- Closes a spare 24 mm hole in a survey boat's foredeck for good.
- The deck is 2.7 mm ABS, flat for 40 mm ahead of the hole's centre and 50 mm behind it.
- No working load, but ropes and hands drag across it, and nothing may catch.
- It lies in full sun and takes water over the bow.
- It must centre itself in the hole while it is being fixed.
- 60 a year, so no mould.

Sun and snagging are what matter here. ASA keeps its colour and toughness outdoors better than ABS, and it can be glued to an ABS deck. At 60 a year a round part is simply turned.

- **Spigot:** 23.8 across in the 24 hole and 6 long, so it passes the 2.7 deck and centres the disc while the glue sets. Its end is tapered to find the hole.
- **Disc:** 78 across, which stays on the flat with 1 mm to spare at the fore edge. It leaves about 43 cm² for glue, so no screws and no further holes are needed.
- **Top:** a rim only 1 mm high, its edge broken by 0.3, leads into a straight cone, which rises at about 25 degrees to the foot of the field, 38 across and 10 up. The middle has a raised field 36 across and 1 high, at a total height of 11. A rim upright for 5 mm would catch every rope under 10 mm thick that is dragged along the deck, as it would meet the rope squarely and give it no lift. The 1 mm rim meets any rope over 2 mm thick below its middle, and so lifts it on to the cone.

The part in CadQuery (millimetres):

```python
"""Deck disc."""

import cadquery as cq

DISC_D = 78
DISC_HOLE = 24
DISC_RIM, DISC_EDGE, DISC_HIGH, DISC_FIELD = 1, 0.3, 11, (36, 1)  # a rim too low to catch a rope, its broken edge, and a raised field in the middle
DISC_OUTSIDE = [(DISC_HOLE - 1.2, -6), (DISC_HOLE - 0.2, -5.5), (DISC_HOLE - 0.2, 0), (DISC_D, 0), (DISC_D, DISC_RIM - DISC_EDGE), (DISC_D - 2 * DISC_EDGE, DISC_RIM),
                (DISC_FIELD[0] + 2, DISC_HIGH - DISC_FIELD[1]), (DISC_FIELD[0], DISC_HIGH)]


def turned_section(outside):
    """Half the section of a turned piece, in the XZ plane."""
    points = [(d / 2, z) for d, z in outside]
    return cq.Workplane("XZ").polyline([(0, outside[0][1])] + points + [(0, outside[-1][1])]).close()


disc = turned_section(DISC_OUTSIDE).revolve(360, (0, 0), (0, 1))

result = disc
```
